- Hand control of a gas tap on an outdoor boiling ring, turned with wet or greasy fingers through about three turns.
- Fits a 5 mm brass stem milled to a 4 mm square. Along the tap's axis the square runs from 35 to 43.3 mm, and its end is tapped M2 for a 6 mm screw.
- A gland nut ends at 31.5 mm. A clipped hose leaves sideways, centred at 14 mm, and needs room for its clip.
- Torque up to 0.6 N m, with no free play on the stem.
- Temperature up to about 60 °C, stray heat from flames in wind, rain, knocks.
- 20,000 a year.

Beside a flame I prefer metal to plastic, though it feels hotter to the hand. Zinc die casting gives ribs, hub and square socket in one shot, and brass plating matches it to the valve; how that lasts in rain is to be tested.

The knob is 27.5 mm across, so 0.6 N m takes about 22 N from each of two fingers. Forty-four shallow ribs give grip. Its back stands at 35.5 mm, 4 mm clear of the gland nut and well away from the hose.

It is a cup, open away from the valve, with an 8.5 mm hub in the middle, a 1.6 mm floor and a rim that grows from 1.6 mm at its edge to 2.2 mm at the floor, measured between the ribs. That keeps the thickness fairly even and lets it leave the die in one direction; the rim tapers by 3 percent over its 10 mm width.

The socket is 4.1 mm at its mouth and tapers by half a degree a side, to just under 4 mm at its floor. The screw pulls it tight on the square, which removes the play without a machined fit.

The part in FreeCAD (millimetres):

```python
"""Knob. A ribbed cup that opens away from the valve; its hub has a socket for the stem's square.

Drawn from its back: z = 0 here is 35.5 mm along the tap's axis, and z runs away from the valve.
"""

from math import cos, radians, sin, tan
import FreeCAD as App
import Part
from FreeCAD import Vector

STEM_END = 43.3
STEM_FLATS = 4
KNOB_Z, KNOB_D, KNOB_WIDTH, KNOB_RIBS, KNOB_GROOVE, KNOB_TAPER = 35.5, 27.5, 10, 44, 0.5, 0.97
KNOB_WALL, HUB_D, HUB_FLOOR = 1.6, 8.5, 1.5
HUB_PLAY, HUB_DRAFT = 0.05, 0.5  # play at the socket's mouth; the screw draws its taper tight on the stem's square
KNOB_SCREW_CLEAR = 2.4


def polar(radius, angle, z):
    return Vector(radius * cos(radians(angle)), radius * sin(radians(angle)), z)


socket, root, step = STEM_END - KNOB_Z, KNOB_D / 2 - KNOB_GROOVE, 360 / KNOB_RIBS
rim = root * KNOB_TAPER - KNOB_WALL


def ribs(z, size):
    outline = []
    for k in range(KNOB_RIBS):
        start = polar(size * root, k * step, z)
        crest = polar(size * KNOB_D / 2, (k + 0.5) * step, z)
        end = polar(size * root, (k + 1) * step, z)
        outline.append(Part.Arc(start, crest, end).toShape())
    return Part.Wire(outline)


knob = Part.makeLoft([ribs(0, 1), ribs(KNOB_WIDTH, KNOB_TAPER)], True, False)

profile = Part.makePolygon([
    Vector(x, 0, z) for x, z in [
        (HUB_D / 2 + 0.3, KNOB_WALL), (rim - 0.3, KNOB_WALL), (rim, KNOB_WIDTH), (0, KNOB_WIDTH),
        (0, socket + HUB_FLOOR), (HUB_D / 2, socket + HUB_FLOOR), (HUB_D / 2 + 0.3, KNOB_WALL),
    ]
])
cup = Part.Face(profile).revolve(Vector(0, 0, 0), Vector(0, 0, 1), 360)
floor_edges = [e for e in cup.Edges if all(abs(v.Z - KNOB_WALL) < 1e-5 for v in e.Vertexes)]
knob = knob.cut(cup.makeFillet(1, floor_edges))

# the socket: two crossed slabs with drafted sides, and a quarter of a cone in each corner
corner_r = 0.5
mouth = STEM_FLATS / 2 + HUB_PLAY
narrowing = socket * tan(radians(HUB_DRAFT))
end, flat = mouth - narrowing, mouth - corner_r
slab = Part.Face(Part.makePolygon([
    Vector(-mouth, -flat, 0), Vector(mouth, -flat, 0),
    Vector(end, -flat, socket), Vector(-end, -flat, socket), Vector(-mouth, -flat, 0),
])).extrude(Vector(0, 2 * flat, 0))
corner = Part.makeCone(corner_r, corner_r - narrowing, socket, Vector(flat, flat, 0), Vector(0, 0, 1), 90)
pieces = [slab.rotated(Vector(0, 0, 0), Vector(0, 0, 1), 90)]
pieces += [corner.rotated(Vector(0, 0, 0), Vector(0, 0, 1), 90 * k) for k in range(4)]
square = slab.multiFuse(pieces).removeSplitter()
knob = knob.cut(square)

# the screw's hole narrows from 2.6 to 2.4 across through the hub's floor; its cone starts inside the socket
screw_hole = Part.makeCone(
    KNOB_SCREW_CLEAR / 2 + 0.2, KNOB_SCREW_CLEAR / 2, 2 * HUB_FLOOR, Vector(0, 0, socket - HUB_FLOOR)
)
knob = knob.cut(screw_hole)

result = knob
Part.show(result)
```
